A parent fits a toy robot's arm by pushing its plug into four springy jaws, and this ring then has to close the jaws by hand, hold against 30 N·mm of sideways bending, and stay on the robot when the arm is off. From the face of a 16 mm flange, 2 mm thick, behind the jaws, these flare from 11.9 mm across at 5.4 mm to 13 mm at 9.4 mm and fall back to 11.9 mm at 10.1 mm; two opposite lugs on that face are 2.4 mm wide, 2 mm high and reach 7.6 mm from the axis. The arm carries a 12.3 mm shield from 10.3 to 12 mm, the jaws must be squeezed by at least 0.05 mm in diameter, and 200,000 rings are needed a year.

The jaws widen away from the flange, so a ring with a matching cone squeezes them when it moves outward. The two lugs can push it that way. I give the ring two helical ramps with a lead of 4 mm: a quarter turn moves it by 1 mm, and the cone closes by 0.28 mm in diameter. It ends 0.06 mm tighter than the jaws. Another 55° of ramp remains for tolerance and wear.

The ramps rise at about 5°, which friction holds, so the ring doesn't unwind.

Its waist is 12 mm across. It snaps over the empty jaws, and comes off their 13 mm flare only with a pull that squeezes them by 1 mm again. The ring is 14 mm long, 18.6 mm across where fingers turn it and 15.4 mm at the neck, which also covers most of the shield.

It is moulded in ABS. The bore widens from the waist both ways, so two cores meet there and no slide is needed.

The model, in build123d:

```python
"""Collar. A bayonet ring, snapped over the jaws and captive there. A quarter turn on its ramps drives its cone up their flare, and they grip the upper arm's plug.

Places along the arm count from the robot's shoulder axis, which puts the flange's face at 51.2. The ring is drawn along +z, away from the flange, with z = 0 at its rear end: 2.2 mm behind that face when the ring is tight."""

from build123d import *

COLLAR_AT, COLLAR_D, COLLAR_L, NECK_D, NECK_L = 49, 18.6, 7, 15.4, 7
SOCKET_D = 16
SOCKET_L = 2
JAW_D = (11.9, 13)
JAW_FLARE = (56.6, 60.6)
JAW_END = 61.3
COLLAR_WAIST, COLLAR_GRIP = 57.3, 0.06
LUG_H = 2
RAMP_LEAD = 4
RAMP_SPARE = 55
SOCKET_AT = COLLAR_AT + 0.2
SOCKET_END = SOCKET_AT + SOCKET_L


def jaw_d(x):
    """The flare of the jaws, which the collar's cone follows."""
    return JAW_D[0] + (JAW_D[1] - JAW_D[0]) * (x - JAW_FLARE[0]) / (JAW_FLARE[1] - JAW_FLARE[0])


def collar_ramp():
    """The room over one of the collar's two ramps: half a turn of a helical face."""
    low = SOCKET_END + LUG_H - COLLAR_AT - RAMP_LEAD * RAMP_SPARE / 360
    rims = [Edge.make_helix(RAMP_LEAD, RAMP_LEAD / 2, r, (0, 0, low), lefthand=True) for r in (JAW_D[0] / 2, SOCKET_D / 2 + 0.1)]
    return Solid.extrude(Face.make_surface_from_curves(*rims), (0, 0, -RAMP_LEAD)).rotate(Axis.Z, RAMP_SPARE)


step, end, floor = COLLAR_AT + COLLAR_L, COLLAR_AT + COLLAR_L + NECK_L, SOCKET_END + LUG_H - RAMP_LEAD * RAMP_SPARE / 360 - 0.1
bore = [(end, jaw_d(JAW_END)), *[(x, jaw_d(x) - COLLAR_GRIP) for x in (JAW_END, COLLAR_WAIST)], (floor, JAW_D[1]), (floor, SOCKET_D + 0.3)]
with BuildPart() as collar:
    with BuildSketch(Plane.XZ) as section:
        Polygon(*[(d / 2, x - COLLAR_AT) for x, d in [(COLLAR_AT, SOCKET_D + 0.4), (COLLAR_AT, COLLAR_D), (step, COLLAR_D - 0.2), (step, NECK_D), (end, NECK_D - 0.2), *bore]], align=None)
        fillet([v for v in section.vertices() if abs(v.Y - COLLAR_L) < 0.01 and v.X > NECK_D / 2 + 0.5], 0.7)
        fillet(section.vertices().group_by(Axis.Y)[-1].sort_by(Axis.X)[-1], 0.4)
    revolve(axis=Axis.Z)
    for turn in (0, 180):
        add(collar_ramp().rotate(Axis.Z, turn), mode=Mode.SUBTRACT)

result = collar.part
```
